Keep dust and splashes out of an electronics box on a vibrating tracked machine by sealing its flat steel lid. From the middle of the opening, the box's long side walls have their inner faces at 135 and turn outward into level lips that end at 169; the lips are flat from 145 outward. The end walls are 4 thick, with their inner faces at 167 and their top edges level with the lips. They are square at the top and reach 135 to each side. The lid is 350 x 334 and only 2 thick. Six M4 screws hold it, at 0 and ±150 along the length and 158 to each side, each through a spacer 9 across and 2 high. The lid comes off for service. Ten a year.

The spacers stop the lid 2 mm above the rim, so the seal has to be thicker than that and soft enough for a 2 mm lid to bow little between its screws. These are 150 apart along the sides but 316 across the ends, so the ends are where to test for splashes. I take closed-cell EPDM foam 3 mm thick: the screws squeeze it by a third, the same every time, however hard someone tightens them.

It is cut from sheet in one piece, so there are no joints at the corners. The outline is the lid's own, 350 x 334, which makes it easy to lay straight. The window is 322 x 262. That leaves a band 14 wide over the end walls, which covers their 4 mm edges with 6 to spare inside and 4 outside. Along the sides the band is 36 wide, and 22 of it lie on the flat of the lips. Six 9 mm holes hold the spacers in place while the lid goes on.

Foam alone would let the box leak at its four corners. There the side wall curves away from the end wall's straight edge and leaves a notch 10 wide at the rim and 10 deep, while the foam reaches only 1 below the rim. So I ask the box's designer to have each notch filled with weld, over the full 4 of the end wall's thickness, and ground level with the rim before the box is painted. The band then lies on steel all the way round.

The part in FreeCAD (millimetres):

```python
"""Control box gasket."""

import FreeCAD as App
import Part
from FreeCAD import Vector


def grid(xs, ys):
    return [(x, y) for x in xs for y in ys]


def pair(half, middle=0):
    return middle - half, middle + half


def rect(xs, ys):
    return [(xs[0], ys[0]), (xs[1], ys[0]), (xs[1], ys[1]), (xs[0], ys[1])]


BOX = (350, 270, 130)
BOX_LIP = 32
BOX_LID_SCREWS = grid((-150, 0, 150), pair(158))


def plate(t, corners, r):
    """Extrudes an outline to thickness t, half to each side of the plane."""
    points = [Vector(x, y, -t / 2) for x, y in corners]
    face = Part.Face(Part.makePolygon(points + points[:1]))
    solid = face.extrude(Vector(0, 0, t))
    upright = [e for e in solid.Edges if abs(e.Vertexes[0].Z - e.Vertexes[-1].Z) > t / 2]
    return solid.makeFillet(r, upright)


def window(corners, r, through=200):
    return plate(through, corners, r)


def holes(d, points, through=200):
    return [Part.makeCylinder(d / 2, through, Vector(x, y, -through / 2)) for x, y in points]


def box_top(t, hole):
    top = plate(t, rect(pair(BOX[0] / 2), pair(BOX[1] / 2 + BOX_LIP)), 6)
    return top.cut(holes(hole, BOX_LID_SCREWS))


def make_control_box_gasket():  # the lid squeezes it to the height of the spacers
    p = box_top(3, 9)
    return p.cut(window(rect(pair(BOX[0] / 2 - 14), pair(BOX[1] / 2 - 4)), 6))


result = make_control_box_gasket()
Part.show(result)
```
